The hub carries two toothed discs on a gearmotor's shaft and so drives one track of a small robot. Distances run outward from the gearbox face.

- Shaft: 6 mm across, ending at 21 mm. Its last 12 mm have a flat 2.5 mm from the axis.
- Gearbox boss: 12 mm across, ending at 6 mm; it does not turn.
- Inner disc: from 20.5 to 22.5 mm, bore 10.2 mm with a flat 4.4 mm from the axis.
- Outer disc: from 39.5 to 41.5 mm, bore 6.2 mm.
- Three pillars, 17 mm long, are screwed between the discs and hold them at that distance.
- Three screw heads just inboard of the inner disc leave a free circle of 15.5 mm.
- Torque 0.13 N m running, 0.45 N m stalled, both ways.
- The discs must line up with the track without adjustment.
- 2,000 a year.

All the interfaces share one axis, so this is a lathe part, turned from 6061 bar and then given one milled flat.

The position along the shaft comes from the bore. It is 6.02 mm wide and 14 mm deep, and the shaft's end stops on its step. That sets both discs and leaves 1 mm to the gearbox boss.

The 14 mm collar fits inside the screw heads and gives about 4 mm of thread for two M3 set screws. One bears on the shaft's flat, the other at a right angle to it.

Beyond the collar a 9.95 mm shank, with its flat 4.25 mm from the axis, turns the inner disc. Its end is the shoulder for the outer disc. A 5.95 mm spigot centres that disc and ends 0.4 mm inside it, so a washer under an M4 screw clamps the disc and not the hub.

The model, in build123d:

```python
"""Hub. Z runs outward from its inner end, 7 mm from the gearbox face; SIDE_OUT, SIDE_IN, TRACK_Y and HUB_START count from the robot's middle."""

import math
from build123d import *

SHEET = 2
SIDE_OUT = 61  # outer face of a side plate
SIDE_IN = SIDE_OUT - SHEET
TRACK_Y = 90  # middle of a track
ROW_Y = 9.5  # tooth holes and sprocket discs, each side of the track's middle
TAPPED = {3: (7, 2.5, 9), 4: (9, 3.3, 11.5)}  # blind threads: depth, drill, depth of the drill
EDGE_BREAK = 0.3
MOUTH = 0.15
SPROCKET_PILLAR_L = 2 * ROW_Y - SHEET
HUB_START = 66
HUB_D = 14
HUB_COLLAR = 13  # ends short of the inner disc
HUB_SHANK_D = 9.95
HUB_FLAT = 4.25  # drives the inner disc
HUB_SHOULDER = TRACK_Y + SPROCKET_PILLAR_L / 2 - HUB_START  # the outer disc is clamped on it
HUB_SPIGOT_D = 5.95
HUB_L = HUB_SHOULDER + SHEET - 0.4  # ends inside the outer disc
HUB_BORE = 6.02
HUB_DRILL, HUB_DRILL_DEPTH = 4.5, 15
SET_SCREW_Z = 6
SET_SCREW_TURNS = (0, 90)
SHAFT_L = 21
HUB_BORE_DEPTH = SIDE_IN + SHAFT_L - HUB_START  # the shaft's end stops on the bore's shoulder: the teeth are in line, and the hub clears the boss
UP = (Align.CENTER, Align.CENTER, Align.MIN)


def drill_point(d):
    return d / 2 / math.tan(math.radians(59))


def blind_hole(plane, d, depth, drill, drill_depth):
    """A tapped or bored hole that goes down from the plane, with a chamfered mouth and its drill's point."""
    with BuildPart() as hole:
        with BuildSketch(Plane(plane.origin, x_dir=plane.x_dir, z_dir=-plane.y_dir)):
            Polygon((0, 0), (0, -drill_depth - drill_point(drill)), (drill / 2, -drill_depth), (drill / 2, -depth), (d / 2, -depth),
                    (d / 2, -MOUTH), (d / 2 + MOUTH, 0), align=None)
        revolve(axis=Axis(plane.origin, plane.z_dir))
    return hole.part


def tapped(plane, d):
    return blind_hole(plane, d, *TAPPED[d])


def set_screw_planes():
    """Z points out along each set screw of the hub; the first bears on the shaft's flat."""
    return [Plane(Rot(0, 0, turn) * Pos(0, 0, SET_SCREW_Z) * Rot(-90, 0, 0)) for turn in SET_SCREW_TURNS]


holes = [tapped(Plane.XY.offset(HUB_L), 4), blind_hole(Plane.YX, HUB_BORE, HUB_BORE_DEPTH, HUB_DRILL, HUB_DRILL_DEPTH)]
with BuildPart() as hub:
    Cylinder(HUB_D / 2, HUB_COLLAR, align=UP)
    Cylinder(HUB_SHANK_D / 2, HUB_SHOULDER, align=UP)
    Cylinder(HUB_SPIGOT_D / 2, HUB_L, align=UP)
    rims = hub.edges().filter_by(GeomType.CIRCLE).group_by(Axis.Z)
    chamfer([*rims[0], rims[-2].sort_by(SortBy.RADIUS)[-1], *rims[-1]], EDGE_BREAK)
    with Locations((0, HUB_FLAT, HUB_COLLAR)):
        Box(HUB_D, HUB_D, HUB_L, align=(Align.CENTER, Align.MIN, Align.MIN), mode=Mode.SUBTRACT)
    add(holes, mode=Mode.SUBTRACT)
    with Locations(*set_screw_planes()):
        Cylinder(1.5, HUB_D, align=UP, mode=Mode.SUBTRACT)

result = hub.part
```
